One push key for a freezer's control panel, 3,000 a year. It passes a finger's press to a small switch on the board behind.

Datum is the panel's front face. The panel is 2.2 mm thick, with a square opening of 13.4 mm, corners R1.2. The switch's stem ends 3.8 mm behind the face, on the opening's centre; it travels 0.25 mm and needs 1.6 N. In front, a flexible foil is domed 0.8 mm high over the key, and the key should just fill that dome. Keys above and below reach to within 8.8 mm of this one's centre behind the panel. The key goes in from behind, must not fall out through the front, and must not jam. Presses reach about 5 N.

The key is a small square cap with a flange, moulded in ABS. The cap is 13 x 13 mm with 1 mm corners, which leaves 0.2 mm all round in the opening. It rises 3 mm from the panel's back, through 2.2 mm of panel, and so stands 0.8 mm proud and fills the foil's dome. Its sides taper by 1 degree, for release from the mould; the clearance only grows towards the front.

Behind the panel a flange, 15.4 mm square and 1.2 mm thick, keeps the key from coming out. It laps the opening by 1 mm on each side and stays 1.1 mm from the keys above and below.

The flange's back lies 3.4 mm behind the face, so there is 0.4 mm of play before the switch's stem. That way a tight stack of parts doesn't hold the switch down. The gate sits on the flange's edge, where the panel hides it.

The model, in CadQuery:

```python
"""Scan key."""

import cadquery as cq

WALL = 2.2
EMBOSS = 0.8
KEY_FLANGE = 1.2


def button_outline(arrow, grow=0):
    outline = cq.Sketch()
    if arrow:
        outline = outline.polygon([(-7.5, -4.5), (7.5, -4.5), (0, 9.5), (-7.5, -4.5)])
    else:
        outline = outline.rect(13, 13)
    outline = outline.vertices().fillet(1).reset()
    if grow:
        outline = outline.wires().offset(grow).reset().clean()
    return outline


arrow = False

flange = (
    cq.Workplane("XY", origin=(0, 0, -WALL))
    .placeSketch(button_outline(arrow, 1.2))
    .extrude(-KEY_FLANGE)
)
button = (
    cq.Workplane("XY", origin=(0, 0, -WALL))
    .placeSketch(button_outline(arrow))
    .extrude(WALL + EMBOSS, taper=1)
)
key = flange.union(button)

result = key
```
